The front cover of a 15.6 kg robotic mower is also its bumper, outdoors, at 0.3 m/s, and may shift 6 mm. In mm ahead of the rear axle / out from the middle / above ground, it sits on four ball studs with 4.8 mm thread-forming shanks at 438/130/190 and 208/178/190, with the balls' middles 13 mm lower, and carries 6 × 3 mm magnets at 262/90/264, lamp lenses whose lower edges run 88 mm back from 347/177/212, a nose band on 6.6 mm bosses (86 out, 132 high), pads on 4.9 mm pegs (146, 176, 206 out, 110 high) and trims on 5.5 mm bosses (328 and 262 ahead, 140 and 149 high). It clears a camera window at 420 ahead, 254 to 285 high, a 128 mm wide key column behind, a 125 × 22 mm dock tongue at 132, tyres from 120 ahead, 197 out, and a rear cover whose front edge leans back from 103 ahead, 206 high, to 46 ahead, 304 high; 40,000 a year.

A bump at 0.3 m/s brings 0.5 × 15.6 × 0.3² = 0.7 J. Over 6 mm of linear give that peaks at 234 N, or 59 N a stud. The 3.2 mm wall is of ASA, which stands up to sun. At this volume one moulding pays, about 468 × 508 × 231 mm.

The skirt leans in 1.3 degrees so that it leaves the mould, and curves in ahead of the tyres. Four bosses, 8.8 mm across, come down from the roof to the studs' seats, with blind holes so that no water passes. Bare posts would be too weak at the rear: they hang for 46 mm, and 59 N at the ball, 59 mm below the roof, bends them with 3.5 N m. That would be 40 MPa at a sharp root, where ASA yields at about 45, and bumps come by the thousand. So each of the four bosses has two crossed ribs, about 2 mm thick at the rear roof and thinner below, which run out into it 195 mm above ground. At the roof they reach 15 mm from the middle of the rear bosses, and 11 to 15 mm at the front, where the roof is lower. That leaves about 11 MPa at the rear roots and 17 where the ribs run out. Two more bosses hold the magnets in pockets.

The opening for camera and column is at least 140 mm wide beside the column, which leaves the 6 mm of travel. Ahead of the camera a hollow drops the surface to 221 mm, 33 below the window. Recesses in the flanks take the lamps. In the nose are the window for the tongue and the band's holes, with two pairs of ribs as seats for its screws.

The part in build123d (millimetres):

```python
"""Shell. The white shell with its lamp recesses, the opening for the spine, and bosses for its mounts and magnets.

The origin lies on the ground under the middle of the rear axle; the nose points to -x, the left side to -y, and z is up."""

import math
from functools import cache
from build123d import *

WALL = 3  # housings
CORNER_R = WALL / 2
BOTH = (-1, 1)  # left, right
PILOT = {2.2: 1.75, 2.9: 2.3, 3.5: 2.8, 4.2: 3.3, 4.8: 3.9}
BOSS = {2.2: 5, 2.9: 6.5, 3.5: 7.5, 4.2: 9, 4.8: 8.8}


def tan(degrees):
    return math.tan(math.radians(degrees))


def sides(half):
    """A closed outline, symmetric about y = 0, from its half."""
    return [*half, *((p[0], -p[1], *p[2:]) for p in half[::-1] if p[1])]


def pairs(spots):
    """Each place on the left and on the right."""
    return [(x, s * y) for x, y in spots for s in BOTH]


def rect(x0, x1, y0, y1):
    return [(x0, y0), (x1, y0), (x1, y1), (x0, y1)]


def block(x0, x1, y0, y1, z0, z1):
    return Solid.make_box(abs(x1 - x0), abs(y1 - y0), abs(z1 - z0), Plane((min(x0, x1), min(y0, y1), min(z0, z1))))


def corners(points, r, inset):
    """The corners of an outline (x, y[, radius]) moved inward by inset: start, middle and end of each rounding, its centre and its angle."""
    if sum(a[0] * b[1] - b[0] * a[1] for a, b in zip(points, [*points[1:], points[0]])) < 0:
        points = points[::-1]
    out = []
    for k, p in enumerate(points):
        a, b, c = (Vector(q[0], q[1]) for q in (points[k - 1], p, points[(k + 1) % len(points)]))
        u, v = (b - a).normalized(), (c - b).normalized()
        n, m, turn = Vector(-u.Y, u.X), Vector(-v.Y, v.X), math.atan2(u.cross(v).Z, u.dot(v))
        radius, way, mitre = p[2] if len(p) > 2 else r, math.copysign(1, turn), (n + m) / (1 + n.dot(m))
        if radius:
            left = way * max(radius - way * inset, 0.4)
            centre = b + mitre * (inset + left)
            out.append((centre - n * left, centre - mitre.normalized() * left, centre - m * left, centre, math.degrees(turn)))
        else:
            out.append((b + mitre * inset,) * 3 + (None, 0))
    return out


def outline(points, r=0, inset=0, z=0):
    """A closed wire through the points, with rounded corners."""
    ring, up, edges = corners(points, r, inset), Vector(0, 0, z), []
    for here, there in zip(ring, [*ring[1:], ring[0]]):
        if here[4]:
            edges.append(Edge.make_three_point_arc(*(p + up for p in here[:3])))
        edges.append(Edge.make_line(here[2] + up, there[0] + up))
    return Wire(edges)


def prism(points, z0, z1, draft=0, r=0, inset=0):
    """An outline at z0, extruded to z1; it narrows by draft on the way."""
    if not draft:
        return Solid.extrude(Face(outline(points, r, inset, z0)), (0, 0, z1 - z0))
    far = inset + abs(z1 - z0) * tan(draft)
    low, high = ([[p + Vector(0, 0, z) for p in c[:3]] + list(c[3:]) for c in corners(points, r, d)] for d, z in ((inset, z0), (far, z1)))
    faces = [Face(outline(points, r, inset, z0)), Face(outline(points, r, far, z1))]
    for k, (a, b) in enumerate(zip(low, high)):
        if a[4] and (a[3] - b[3]).length < 1e-6:
            faces.append(Face.revolve(Edge.make_line(a[0], b[0]), abs(a[4]), Axis(a[3], (0, 0, a[4]))))
        elif a[4]:
            faces.append(Face.make_surface_from_curves(Edge.make_three_point_arc(*a[:3]), Edge.make_three_point_arc(*b[:3])))
        faces.append(Face(Wire.make_polygon([low[k - 1][2], a[0], b[0], high[k - 1][2]])))
    return Solid(Shell(faces))


def profile(points, y0, y1, r=0, inset=0, draft=0):
    """An outline in x and z, extruded from y0 to y1."""
    return prism(points, -y0, -y1, draft, r, inset).transform_shape(Plane.XZ.reverse_transform)


def front(points, x0, x1, r=0, inset=0, draft=0):
    """An outline in y and z, extruded from x0 to x1."""
    return prism(points, x0, x1, draft, r, inset).transform_shape(Plane.YZ.reverse_transform)


def post(at, d, z0, z1, draft=0):
    """An upright round post or hole, d across at z0; it narrows by draft toward z1."""
    return rod((*at[:2], z0), (0, 0, z1 - z0), d, abs(z1 - z0), draft)


def rod(start, way, d, length, draft=0):
    plane = Plane(start, z_dir=way)
    return Solid.make_cone(d / 2, d / 2 - length * tan(draft), length, plane) if draft else Solid.make_cylinder(d / 2, length, plane)


def pilot(at, screw, tip, floor):
    """The cored hole for a thread-forming screw, from the boss's tip down to floor."""
    way = math.copysign(1, floor - tip)
    return post(at, PILOT[screw] + 0.1, tip - way, floor, 0.5)


def flipped(solid):
    return solid.mirror(Plane.XZ)


def twin(*solids):
    """The solids and their mirror images on the other side."""
    return [q for s in solids for q in (s, flipped(s))]


def common(first, *others):
    for other in others:
        first = first & other
        first = first[0] if isinstance(first, list) and len(first) == 1 else first
    return Compound(list(first)) if isinstance(first, list) else first


def cut(*solids):
    """Takes the solids away from the piece that is being built."""
    add(list(solids), mode=Mode.SUBTRACT)


def sharp_edges(shape, inside=True):
    """The edges at which two faces meet in a sharp inside, or outside, corner."""
    faces_at, found = {}, []
    for face in shape.faces():
        for edge in face.edges():
            faces_at.setdefault(edge, []).append(face)
    for edge, faces in faces_at.items():
        if len(faces) == 2:
            a, b = (face.normal_at(edge @ 0.5) for face in faces)
            if a.get_angle(b) > 30 and (a.cross(b).dot(edge % 0.5) < 0) == inside:
                found.append(edge)
    return found


def blend(builder, r, where=lambda p: True, inside=True):
    """Rounds the sharp corners that the last feature has left, where their middle passes the test."""
    last = set(builder.edges(Select.LAST))
    fillet([edge for edge in sharp_edges(builder.part, inside) if edge in last and where(edge @ 0.5)], r)


def between(rows, x):
    """The row at x, on smooth curves through the given rows."""
    k = min(max(sum(r[0] <= x for r in rows) - 1, 0), len(rows) - 2)

    def rate(i, j):
        a, b, c = rows[max(i - 1, 0)], rows[i], rows[min(i + 1, len(rows) - 1)]
        p, q = ((v[j] - u[j]) / (v[0] - u[0]) if u is not v else (c[j] - a[j]) / (c[0] - a[0]) for u, v in ((a, b), (b, c)))
        return 2 * p * q / (p + q) if p * q > 0 else 0
    a, b = rows[k], rows[k + 1]
    h = b[0] - a[0]
    t = (x - a[0]) / h
    return [(1 + 2 * t) * (1 - t) ** 2 * a[j] + t * (1 - t) ** 2 * h * rate(k, j) + t * t * (3 - 2 * t) * b[j] + t * t * (t - 1) * h * rate(k + 1, j) for j in range(len(a))]


def eased(points):
    return [points[0], *((a + b * 4 + c) / 6 for a, b, c in zip(points, points[1:], points[2:])), points[-1]]


HEM_Z, HEM_NOSE_Z, SKIRT_DRAFT, SHELL_WALL = 70, 77, 1.3, 3.2
NOSE_X, SKIRT = -528, [(400, 17), (250, 20), (140, 46), (400, 6), (112, 0), (72, 60), (62, 0), (-60, -53), (37, 0)]
SHELL_ROWS = [(-542, 134, 112, 100, 44, 150, 56, 55), (-524, 166, 112, 136, 42, 158, 86, 55), (-507, 189, 111, 161, 44, 156, 109, 55), (-486, 209, 111, 185, 37, 175, 126, 55),
              (-458, 229, 111, 209, 28, 209, 130, 58), (-420, 250, 111, 233, 25, 236, 132, 62), (-378, 267, 110, 252, 25, 247, 138, 65), (-320, 284, 109, 271, 28, 250, 148, 66),
              (-250, 296, 107, 285, 33, 252, 161, 65), (-206, 302, 105, 291, 42, 249, 172, 60), (-172, 304, 103, 294, 55, 230, 182, 46), (-142, 305, 101, 296, 66, 189, 194, 40),
              (-116, 306, 99, 297, 71, 148, 208, 52), (-90, 306, 98, 297, 71, 131, 212, 68), (-50, 306, 96, 297, 71, 126, 212, 70)]
SLOT = [(-444, 22, 90), (-436, 57, 18), (-380, 72, 100), (-40, 70, 0)]  # the opening round camera and spine
DISH, DISH_MOUTH, DISH_Z = [(-500, 44, 0), (-420, 52, 0), (-385, 46, 0)], [(-520, 100, 0), (-420, 81, 0), (-385, 62, 0)], (200, 268)
DISH_FLOOR_LINE = [(-370, 221), (-460, 221, 70), (-530, 178), (-530, 150), (-370, 150)]
ARCH = [(182, 40), (178, 140), (164, 196), (138, 212)]  # the opening for the chassis: y, z
SHELL_GATE = (10, 2.6)  # width and height of a flat at the nose's hem, where the gate is trimmed
REAR_EDGE = [(-106, 212), (-56, 308)]  # x, z


def shell_section(x):
    _, crown, cy, cz, fall, by, bz, end = between(SHELL_ROWS, x)
    crease, belt = Vector(x, cy, cz), Vector(x, by, bz)
    leave, arrive = (Vector(0, math.cos(math.radians(a)), -math.sin(math.radians(a))) for a in (fall, end))
    p, q = crease + leave * (belt - crease).length * 0.36, belt - arrive * (belt - crease).length * 0.36
    roof = [Vector(x, y, crown - (crown - cz) * (y / cy) ** 2) for y in (0, 0.4 * cy, cy - 32, cy - 13, cy - 3)]
    wing = [crease * (1 - t) ** 3 + p * 3 * t * (1 - t) ** 2 + q * 3 * t * t * (1 - t) + belt * t ** 3 for t in (0.03, 0.1, 0.24, 0.42, 0.62, 0.82, 1)]
    half = roof + wing + [belt + arrive * 28, belt + arrive * 56]
    return eased([Vector(x, -v.Y, v.Z) for v in half[:0:-1]] + half)


@cache
def shell_top(inset):
    """All that lies under the shell's top, inset below its outer face."""
    wires, count = [], 34
    for k in range(count):
        x = SHELL_ROWS[0][0] + (SHELL_ROWS[-1][0] - SHELL_ROWS[0][0]) * k / (count - 1)
        here, ahead, behind = shell_section(x), shell_section(x - 2), shell_section(x + 2)
        points = []
        for i, p in enumerate(here):
            along = (here[min(i + 1, len(here) - 1)] - here[max(i - 1, 0)]).normalized()
            out = Vector(0, -along.Z, along.Y)
            points.append(p - out * inset * math.hypot(1, (behind[i] - ahead[i]).dot(out) / 4))
        foot = [points[-1], Vector(x, 300, 20), Vector(x, -300, 20), points[0]]
        wires.append(Wire([Edge.make_spline(points, parameters=list(range(len(points)))), *(Edge.make_line(a, b) for a, b in zip(foot, foot[1:]))]))
    return Solid.make_loft(wires)


def skirt_line(z, inset):
    inset += (z - HEM_Z) * tan(SKIRT_DRAFT)
    point, way, runs = Vector(NOSE_X + inset, 0, z), Vector(0, 1, 0), []
    for size, degrees in SKIRT:
        arm = Vector(-way.Y, way.X) * (size - inset)
        runs.append([point - arm + arm.rotate(Axis.Z, -degrees * k / 2) for k in range(3)] if degrees else [point, point + way * size])
        point, way = runs[-1][-1], way.rotate(Axis.Z, -degrees)
    left = [[Vector(p.X, -p.Y, z) for p in run[::-1]] for run in runs[::-1]]
    runs = [*left[:-1], [left[-1][0], runs[0][0], runs[0][-1]], *runs[1:]]
    return Wire([Edge.make_three_point_arc(*run) if len(run) == 3 else Edge.make_line(*run) for run in runs])


@cache
def skirt(inset):
    """All that lies within the skirt, inset from its outer face."""
    lines = [skirt_line(z, inset) for z in (30, 330)]
    return Solid.make_loft([Wire([*line.edges(), Edge.make_line(line @ 1, line @ 0)]) for line in lines], ruled=True)


def skirt_x(y, z, inset):
    """Where the front of the skirt lies at y and z."""
    line, low, high = skirt_line(z, inset), 0.5, 0.75
    for _ in range(24):
        low, high = ((low + high) / 2, high) if (line @ ((low + high) / 2)).Y < abs(y) else (low, (low + high) / 2)
    return (line @ low).X


LAMP = Plane((-347, -177, 212), x_dir=(86, -2, 14), z_dir=Vector(86, -2, 14).cross(Vector(8, 19, 15)))
LAMP_OUTLINE = [(0, 0), (88, 0), (105, 22), (-11, 16)]
LAMP_MOUTH, LAMP_DEPTH = [(-24, -22), (100, -20), (122, 33), (-70, 23)], 14


def lamp_recess(inset):
    return Solid.make_loft([LAMP * outline(LAMP_OUTLINE, 0, -0.5 - inset * 0.6, -inset), LAMP * outline(LAMP_MOUTH, 0, -inset * 1.6, LAMP_DEPTH)], ruled=True)


def dish(inset):
    hollow = Solid.make_loft([outline(sides(line), 0, -inset * 1.2, z) for line, z in zip((DISH, DISH_MOUTH), DISH_Z)], ruled=True)
    return hollow.cut(profile(DISH_FLOOR_LINE, -120, 120, inset=inset))


@cache
def shell_body(inset):
    return common(shell_top(inset), skirt(inset)).cut(dish(inset), *twin(lamp_recess(inset)))


def under_hem():
    return profile([(-620, HEM_NOSE_Z), (-490, HEM_NOSE_Z), (-400, HEM_Z, 300), (40, HEM_Z), (40, 0), (-620, 0)], -340, 340)


def shell_arch():
    (x0, z0), (x1, z1) = REAR_EDGE
    return [front([*ARCH, *((-y, z) for y, z in ARCH[::-1])], -152, 40), profile([(x0 - 2, z0 - 4), (x1, z1), (x1 + 5, z1 + 60), (40, z1 + 60), (40, z0 - 4)], -160, 160)]


NOSE_SLOT = [(-71, 146), (71, 146), (68, 119), (-68, 119)]
NOSE_SCREW, RUB_PEGS, RUB_PEG_Z = (86, 132), (146, 176, 206), 110
TRIM_SCREWS = [(-328, 139.8), (-262, 149.3)]
TRIM_Y = 260
MOUNTS = pairs([(-438, 130), (-208, 178)])
MOUNT_BOSS_Z = 190
MOUNT_RIB_REACH, MOUNT_RIB_Z = 15, 195  # from the boss's middle; where the ribs run out into the boss
MAGNETS, MAGNET_Z = pairs([(-262, 90)]), 264
LAMP_WINDOW = [(8, 3), (84, 3), (90, 15), (4, 14)]


def mount_boss(at):
    """A boss for a ball stud, with two crossed ribs against the bending in a bump."""
    x, y = at
    flare = post(at, BOSS[4.8] - 2, MOUNT_RIB_Z - 1, 270, -45)
    ribs = [prism(rect(x - u, x + u, y - v, y + v), MOUNT_BOSS_Z, 270, -0.5) for u, v in ((MOUNT_RIB_REACH, 0.6), (0.6, MOUNT_RIB_REACH))]
    return post(at, BOSS[4.8], MOUNT_BOSS_Z, 270, -0.55).fuse(*(common(rib, flare) for rib in ribs))


def nose_seat():
    """Where the washers of the band's screws lie, on two ribs inside the shell."""
    return skirt_x(NOSE_SCREW[0] + 6, NOSE_SCREW[1], SHELL_WALL) + 2


def nose_window():
    return front(NOSE_SLOT, -545, -490, 9, -3.5, -0.5)


def nose_holes():
    y, z = NOSE_SCREW
    return twin(rod((skirt_x(y, z, -8), y, z), (1, 0, 0), 7.2, 18), *(rod((skirt_x(y, RUB_PEG_Z, -9), y, RUB_PEG_Z), (1, 0, 0), 4.7, 26) for y in RUB_PEGS))


def trim_holes():
    return [rod((x, TRIM_Y, z), (0, -1, 0), 6, 16) for x, z in TRIM_SCREWS]


def lamp_window():
    foot = [LAMP.from_local_coords((u, v, depth)) for (u, v), depth in zip(LAMP_WINDOW, (-SHELL_WALL, -SHELL_WALL, 0, 0))]
    return prism([(p.X, p.Y) for p in foot], 195, 255, r=1.5)


with BuildPart() as shell:
    add(shell_body(0))
    cut(shell_body(SHELL_WALL))
    blend(shell, CORNER_R, lambda p: p.Z > DISH_Z[0] - 5 and p.X < -200)
    add(block(NOSE_X, NOSE_X + 2, -SHELL_GATE[0] / 2, SHELL_GATE[0] / 2, HEM_Z, HEM_NOSE_Z + SHELL_GATE[1]))
    cut(under_hem(), *shell_arch())
    cut(prism(sides(SLOT), 200, 330), *twin(lamp_window()))
    inside = shell_top(WALL / 2)
    add([common(mount_boss(p), inside) for p in MOUNTS] + [common(post(p, 10, MAGNET_Z, 310, -0.6), inside) for p in MAGNETS])
    cut(*(common(pilot(p, 4.8, MOUNT_BOSS_Z, 270), shell_top(SHELL_WALL - 0.4)) for p in MOUNTS))
    cut(*(post(p, 6.1, MAGNET_Z, MAGNET_Z + 3) for p in MAGNETS), *(post(p, 5, MAGNET_Z + 2, MAGNET_Z + 19, 0.6) for p in MAGNETS))
    add(twin(*(common(prism(rect(-530, nose_seat() - 0.1, y - 1.1, y + 1.1), NOSE_SCREW[1] - 6.5, 190, -0.6), inside, skirt(WALL / 2)) for y in (NOSE_SCREW[0] - 4.2, NOSE_SCREW[0] + 4.2))))
    cut(nose_window(), *nose_holes(), *twin(*trim_holes()))

result = shell.part
```
